At each end of a servo motor's rotor core goes a plate that clamps the sheets and finishes off the magnets' bandage. 24,000 a year, speed 3,000 rpm.

Datum: the core's end face, z = 0, z outward, mm. The shaft's seat is 40.04 across. Four 4 mm rods come through at radius 28, at 45° and every 90°, and are headed on the plate; the heads are 7 across and 2.4 high.

The magnets end at the core's face, with an outer radius of 42. A glass bandage 0.3 thick runs off them and on to z = 4.5. A steel ring, 83.8 inside and 5 long, then slips over its edge. The ring's 0.5 mm flange turns in to 77 across and rests on your plate.

The plate needs room for up to 2 g of balancing putty that cannot fly off. At the front end a bearing, 72 across, begins at z = 6.5; all other fixed parts begin at z = 8. The rotor must pass an 86 bore.

Steel would short the magnets' flux at their ends, so the plate is aluminium, 6061-T6. It is a round part with a large hole, so I turn it from thick tube, which wastes less than solid bar, and then drill it. With the parting cut, more than half of the tube still goes into chips.

The section is an L. A 3 mm web clamps the sheets and takes the rod heads, which end at 5.4 mm. A lip round the edge rises to 6.5 mm, above the heads. With the ring's flange on it the end is at 7 mm, 1 mm short of the fixed parts that it faces. The flange, 77 mm across inside, goes round the 72 mm bearing with 2.5 mm to spare all round. The rod heads stay 1.1 mm short of the bearing, and within 72 mm across the putty must stay as low as the heads to clear it too. Up to that height there are over 3 cm³ between the heads and the lip, and 2 g of putty takes about 1 cm³.

Outside, the rim starts at the magnets' 84 mm and slopes down to 83.2 mm. The bandage follows it without a sharp step. Over the bandage that makes 83.8 mm, the ring's bore, and the ring's outside of 84.8 mm still passes the 86 mm hole.

Inside, the lip is 77 mm across at its mouth and 1 mm less at the web. Rotation presses the putty against the lip, and its bond keeps it from creeping along that slight slope. The bore is 40 mm, pressed on the seat, with 0.5 mm lead-ins.

The part in build123d (millimetres):

```python
"""Rotor end plate. L-section: its lip carries the edge of the bandage outside, and the balancing putty inside"""

import math
from build123d import *

LEAD = 0.5  # lead-in chamfers
CORE_SEAT_D = 40
MAGNET_R = 42
RODS = 4
ROD_R = 28
RIVET_HOLE = 4.1
PLATE_T, PLATE_L, PLATE_LIP_ID, PLATE_STEP_D = 3, 6.5, 77, 83.2


def turned(point, degrees):
    c, s = math.cos(math.radians(degrees)), math.sin(math.radians(degrees))
    return (point[0] * c - point[1] * s, point[0] * s + point[1] * c, *point[2:])


def circle_of(radius, count, start=0):
    return [turned((radius, 0), start + 360 * k / count) for k in range(count)]


ROD_HOLES = circle_of(ROD_R, RODS, 45)


def outline(corners, plane=Plane.XY):
    """A polygon with its corners rounded."""
    with BuildSketch() as sketch:
        Polygon(*[c[:2] for c in corners], align=None)
        for x, y, *radius in corners:
            if radius:
                fillet(sketch.vertices().sort_by_distance((x, y, 0))[0], radius[0])
    return plane * sketch.sketch


def half_section(*corners):
    """A profile in (radius, z), to be revolved about Z."""
    return outline(corners, Plane.XZ)


def discs(places, diameter, z=0):
    with BuildSketch(Plane.XY.offset(z)) as sketch:
        with Locations(*places):
            Circle(diameter / 2)
    return sketch.sketch


PLATE_RIM = [(MAGNET_R, 0), (MAGNET_R, 0.5), (PLATE_STEP_D / 2, 1.5), (PLATE_STEP_D / 2, PLATE_L - 1), (PLATE_STEP_D / 2 - 1, PLATE_L)]
PLATE_DISH = [(PLATE_LIP_ID / 2, PLATE_L), (PLATE_LIP_ID / 2 - 0.5, PLATE_T, 0.8), (CORE_SEAT_D / 2 + LEAD, PLATE_T), (CORE_SEAT_D / 2, PLATE_T - LEAD)]

with BuildPart() as plate:
    revolve(half_section((CORE_SEAT_D / 2, LEAD), (CORE_SEAT_D / 2 + LEAD, 0), *PLATE_RIM, *PLATE_DISH), Axis.Z)
    extrude(discs(ROD_HOLES, RIVET_HOLE), PLATE_T, dir=(0, 0, 1), mode=Mode.SUBTRACT)

result = plate.part
```
